An optical encoder has to be mounted on the rear of a finished motor, centred on its shaft. This piece goes between them. Heights start at the motor's rear face.

- Motor: a 12 mm bore in the middle, 2.2 mm deep, and two M2.5 threads, 3.5 mm long, on a 25 mm circle at 90° and 270°. Other screw heads lie 0.3 mm below the face.
- A 5 mm shaft turns in the middle.
- Encoder: 38 mm across, on a plastic base with a round pilot, 8.8 mm in diameter, whose crush beads reach 9.08 mm and which enters 1.7 mm. Its two M2.5 screws lie on a 19 mm circle at 65° and 245°, and reach in 3.7 mm.
- The encoder's underside must lie flat, without screw heads under it, at most 6 mm from the motor.
- Pulling off the encoder's cover loads the joint with about 45 N.
- 3,000 a year.

The encoder is only as true as this ring, so its spigot, rim and bore are turned in one chucking from 6061-T6 bar. The spigot is 11.97 mm across and 1.5 mm high, for the motor's bore. The encoder's beads crush into a 9 mm bore and leave no play, while the 5 mm shaft passes with 2 mm to spare.

Two screw pairs cross in the same disc. The pair that holds the ring is countersunk, so the heads end below the surface and the encoder lies flat. The encoder's own threads sit further in, with about 1.5 mm of metal between them and the countersinks.

A thickness of 4.7 mm gives the encoder's screws their 3.7 mm of thread, with 1 mm left before they would meet the motor. The outside is 38 mm. All holes are drilled in a jig, and the aluminium stays bright.

The model, in CadQuery:

```python
"""Adapter ring."""

from math import cos, radians, sin
import cadquery as cq

CAP_END = 88
RING_END = 92.7
LEAD_IN = 0.3
REGISTER_PLAY = 0.03
CAP_BORE = 12
ENCODER_D = 38
RING_BORE, RING_SPIGOT_H, RING_SCREW_CIRCLE, BASE_SCREW_CIRCLE, BASE_SCREW_ANGLE = 9, 1.5, 25, 19, 65
SMALL_HOLE, SMALL_COUNTERSINK = 2.9, 5.7  # for M2.5


def polar(r, angle):
    return r * cos(radians(angle)), r * sin(radians(angle))


def half_section(*points):
    """The (radius, z) outline of a round piece."""
    return cq.Workplane("XZ").polyline(points).close()


RING_SCREW_SPOTS = [(0, side * RING_SCREW_CIRCLE / 2) for side in (1, -1)]
BASE_SCREW_SPOTS = [polar(side * BASE_SCREW_CIRCLE / 2, BASE_SCREW_ANGLE) for side in (1, -1)]

length, spigot, bore = RING_END - CAP_END, (CAP_BORE - REGISTER_PLAY) / 2, RING_BORE / 2
ring = (
    half_section(
        (bore, -RING_SPIGOT_H), (spigot - LEAD_IN, -RING_SPIGOT_H), (spigot, LEAD_IN - RING_SPIGOT_H), (spigot, 0), (ENCODER_D / 2, 0),
        (ENCODER_D / 2, length), (bore + LEAD_IN, length), (bore, length - LEAD_IN))
    .revolve(360, (0, 0), (0, 1))
    .faces(">Z").workplane(origin=(0, 0, length))
    .pushPoints(RING_SCREW_SPOTS)
    .cskHole(SMALL_HOLE, SMALL_COUNTERSINK, 90)
    .pushPoints(BASE_SCREW_SPOTS)
    .hole(2.5)
)

result = ring
```
